In a powder gun, a 0.8 mm wire electrode at 100 kV must stand on the axis of a 15 mm powder way without choking it below the hose's 95 mm². Measured forward from the barrel's front face, a contact ring 28.08 mm across fills the first 3 mm, and the nozzle begins at 20 mm with a recess 24 mm across and 3.2 mm deep; a sleeve with a 34.5 mm bore clamps the stack. The electrode has a small kink, 0.67 mm to one side, and goes in from the front, followed by a ceramic tube of 2.5 mm outside and 1.6 mm bore; a second 0.8 mm wire must reach it from the ring's front face, 9.8 mm off the axis, and rinsing air at 1 bar from a hole in the ring, 10.2 mm off the axis, must reach the ceramic tube at any angle of the ring. We need 300 a year.

PTFE insulates and sheds powder. I turn the ring, 31 mm across, with a 28 mm recess behind for the contact ring and a 24.08 mm spigot in front that grips the nozzle. Milling then opens two powder ways and leaves one vane across the middle.

The vane is 4 mm thick, which leaves 102 mm² open. Its rear is cut to a 60° wedge with an edge 0.2 mm wide over the middle 9 mm, so powder doesn't pile up there. At each end the wedge runs out and leaves a flat of about 7 mm², where some powder can settle; wipe both whenever the nozzle is off.

Wire and air share one 1.6 mm hole, drilled at 45° inside the vane from 10 mm off the axis, with 1.2 mm of wall on each side. A groove 1.6 mm wide and 1 mm deep leads air to it from any angle. On the axis, a 0.85 mm seat holds the electrode's end, a 2.2 mm hole takes its kink, and a 2.4 mm hole, 7 mm deep, grips the ceramic tube, which shuts the kink in.

The part in CadQuery (millimetres):

```python
"""Electrode holder. Z points forward along the gun's axis; the barrel's front face is at z = 254."""

import math
import cadquery as cq

RIGHT, LEFT = -1, 1
DRILL_POINT = 140
BARREL_END = 254
NOZZLE_BORE = 15
RING_D = 28
RING_T = 3
HOLDER_T = 17
HOLDER_D = 31
HOLDER_SPIGOT = (24, 3)
VANE_T, VANE_ANGLE, VANE_CORNER, RINSE_D, RINSE_R, RINSE_ANGLE, RINSE_GROOVE = 4, 60, 2.1, 1.6, 10, 45, 1
ELECTRODE_SEAT = (0.85, 4.5)
ELECTRODE_TUBE = (2.5, 60)
KINK_ROOM = 2.2


def turned(profile):
    return cq.Workplane("XZ").polyline(profile).close().revolve(360, (0, 0, 0), (0, 1, 0))


def drill(d, depth):
    """A drilled hole down from the origin, with its point below the full depth."""
    r, point = d / 2, 1 / math.tan(math.radians(DRILL_POINT / 2))
    return turned([(0, -depth - r * point), (r, -depth), (r, 1), (0, 1)])


HOLDER_AT = BARREL_END + RING_T
NOZZLE_AT = HOLDER_AT + HOLDER_T
SPIGOT_R, SPIGOT_END = HOLDER_SPIGOT[0] / 2, NOZZLE_AT + HOLDER_SPIGOT[1]
HOLDER = [(0, HOLDER_AT), (RING_D / 2, HOLDER_AT), (RING_D / 2, BARREL_END + 0.4), (RING_D / 2 + 0.4, BARREL_END), (HOLDER_D / 2, BARREL_END), (HOLDER_D / 2, NOZZLE_AT),
          (SPIGOT_R + 0.04, NOZZLE_AT), (SPIGOT_R + 0.04, SPIGOT_END - 0.5), (SPIGOT_R - 0.46, SPIGOT_END), (0, SPIGOT_END)]
RINSE_SLOPE = math.tan(math.radians(RINSE_ANGLE))
RINSE_JOIN, ELECTRODE_TUBE_AT = HOLDER_AT + RINSE_R / RINSE_SLOPE, SPIGOT_END - 7
RINSE_LENGTH = math.hypot(RINSE_R, RINSE_JOIN - HOLDER_AT)
VANE_EDGE, VANE_LAND, VANE_BEVEL = 9, 0.2, 2.3  # the length and width of the edge, and the radius of the cone that each flank runs out in
SEAT_AT = RINSE_JOIN - 0.3


def holder_windows():
    """Powder ways."""
    windows = (
        cq.Sketch()
        .circle(NOZZLE_BORE / 2)
        .rect(2 * NOZZLE_BORE, VANE_T, mode="s")
        .vertices()
        .fillet(VANE_CORNER)
        .reset()
    )
    return (
        cq.Workplane("XY", origin=(0, 0, HOLDER_AT - 0.3))
        .placeSketch(windows)
        .extrude(SPIGOT_END - HOLDER_AT + 0.6)
    )


def vane_bevel(side):
    """One flank of the knife edge."""
    slope = math.tan(math.radians(VANE_ANGLE / 2))
    wide, narrow = VANE_BEVEL + 0.2, 0.2
    return (
        cq.Workplane("XY", origin=(0, side * (VANE_LAND / 2 + VANE_BEVEL), HOLDER_AT + (VANE_BEVEL - wide) / slope))
        .slot2D(VANE_EDGE + 2 * wide, 2 * wide)
        .workplane(offset=(wide - narrow) / slope)
        .slot2D(VANE_EDGE + 2 * narrow, 2 * narrow)
        .loft(ruled=True)
    )


ceramic_tube = (
    cq.Workplane("XY", origin=(0, 0, ELECTRODE_TUBE_AT))
    .circle((ELECTRODE_TUBE[0] - 0.1) / 2)
    .extrude(SPIGOT_END - ELECTRODE_TUBE_AT + 0.5)
)
electrode_way = drill(KINK_ROOM, ELECTRODE_TUBE_AT - SEAT_AT).translate((0, 0, ELECTRODE_TUBE_AT))
slanting_hole = (
    drill(RINSE_D, round(RINSE_LENGTH + 0.3, 1))
    .rotate((0, 0, 0), (0, 1, 0), 180 - RINSE_ANGLE)
    .translate((RINSE_R, 0, HOLDER_AT))
)
electrode_seat = drill(*ELECTRODE_SEAT).translate((0, 0, SEAT_AT))
rinse_groove = (
    cq.Workplane("XY", origin=(0, 0, HOLDER_AT - 1))
    .circle(RINSE_R + RINSE_D / 2)
    .circle(RINSE_R - RINSE_D / 2)
    .extrude(RINSE_GROOVE + 1)
)

holder = (
    turned(HOLDER)
    .cut(holder_windows())
    .cut(ceramic_tube)
    .cut(electrode_way)
    .cut(slanting_hole)
    .cut(electrode_seat)
    .cut(rinse_groove)
    .cut(vane_bevel(RIGHT))
    .cut(vane_bevel(LEFT))
)

result = holder
```
